- Carries the load of one fork to the rollers that run in a mast post.
- Datum: the fork face (x = 0, rearward) and the fork's top (z = 0).
- Fork: ends at x = 80, its sheet 6 mm thick. A heel bar lies on it from x = 35 to 80, up to z = 20, and pushes back with up to 21 kN from each of the fork's two ribs.
- Carriage plate: rear face at x = 25. A slotted cross bar lies at z = 100 to 120.
- Backrest: cross bar with its underside at z = 413, x = 0 to 55.
- Roller stubs: 42 mm spigots at (141.5, 32) and (140.5, 315), each loaded with 17 kN, in opposite directions.
- Mast: frame plates begin at x = 196, and a post flange lies beside the cheek.
- At full lift a stop screw's head, x = 180 to 196, has its lower edge at z = 255. A switch at x = 192.5 senses steel up to 4 mm away.
- Sensor leads cross at (64, 60).
- 200,000 rated lifts; 600 a year.

The rollers' couple is 17 kN × 283 mm = 4.8 kN m, in a plane only 27 mm from the cheek's own. A flat plate on edge is the natural answer, so I cut it by laser from 20 mm S355. Halfway between the rollers it is 165 mm wide and sees under 30 MPa of bending. The plate is easily strong enough, and its joints decide the life.

A notch therefore bears directly on the heel bar's top and back and on the fork's end, so the thrust passes by contact as well as through welds. The toes of the seams at the fork's end still see an estimated 155 MPa, good for about 400,000 rated lifts, which a test must confirm.

The rear edge runs at x = 190, where the switch sees it at 2.5 mm. At z = 250 it steps in to 177. That step meets the stop screw 5 mm beyond full lift. Two 42.3 mm holes locate the roller stubs for welding, the front edge runs up to the backrest, and a 20 mm hole passes the leads.

CAD program (CadQuery, mm):

```python
"""Carriage cheek, drawn flat: x runs rearward from the fork face, y is height. The fork's top lies at y = 90, so every height here is the brief's z + 90."""

import cadquery as cq

FORK_T = 6
FORK_TOP = 90
FORK_END = 80
HEEL_BAR_W, HEEL_BAR_T = 45, 20  # lies across each fork's tail, from rib to rib
HOOP_W = 55
HOOP_T = 12
HOOP_TOP = 515
FACE_T = 25
CHEEK_T = 20
CHEEK_X = 190
CHEEK_STEP = (177, 340)
MAST_ROLLER_D = 79
MAST_ROLLER_Z = (122, 405)
WIRE_WAY = (64, 150)
POST_X = 141
POST_W = 110
POST_T = 15
POST_FRONT = POST_X - POST_W / 2

FORK_UNDER = FORK_TOP - FORK_T
HEEL_BAR_X = FORK_END - HEEL_BAR_W
HEEL_BAR_TOP = FORK_TOP + HEEL_BAR_T
ROLLER_PLAY = (POST_W - 2 * POST_T - MAST_ROLLER_D) / 2 + 0.03  # the rollers lie pressed on their tracks
MAST_ROLLERS = [(POST_X + ROLLER_PLAY, MAST_ROLLER_Z[0]), (POST_X - ROLLER_PLAY, MAST_ROLLER_Z[1])]  # the load leans the carriage forward
STUB_SEAT = 42

top = MAST_ROLLER_Z[1] + 42
toe = [(FACE_T, HEEL_BAR_TOP + 20), (HEEL_BAR_X, HEEL_BAR_TOP + 6), (HEEL_BAR_X, HEEL_BAR_TOP)]
cheek = (
    cq.Workplane("XY")
    .polyline([
        *toe, (FORK_END, HEEL_BAR_TOP), (FORK_END, FORK_UNDER), (CHEEK_X, FORK_UNDER), (CHEEK_X, CHEEK_STEP[1]), CHEEK_STEP,
        (CHEEK_STEP[0], top), (POST_FRONT, top), (HOOP_W, HOOP_TOP - HOOP_T), (FACE_T, HOOP_TOP - HOOP_T),
    ])
    .close()
    .pushPoints(MAST_ROLLERS)
    .circle(STUB_SEAT / 2 + 0.15)
    .pushPoints([WIRE_WAY])
    .circle(10)
    .extrude(CHEEK_T)
)

for x, y, radius in [(CHEEK_X, FORK_UNDER, 10), (*CHEEK_STEP, 2), (CHEEK_STEP[0], top, 30), (POST_FRONT, top, 20)]:
    cheek = cheek.edges(cq.selectors.NearestToPointSelector((x, y, CHEEK_T / 2))).fillet(radius)

result = cheek
```
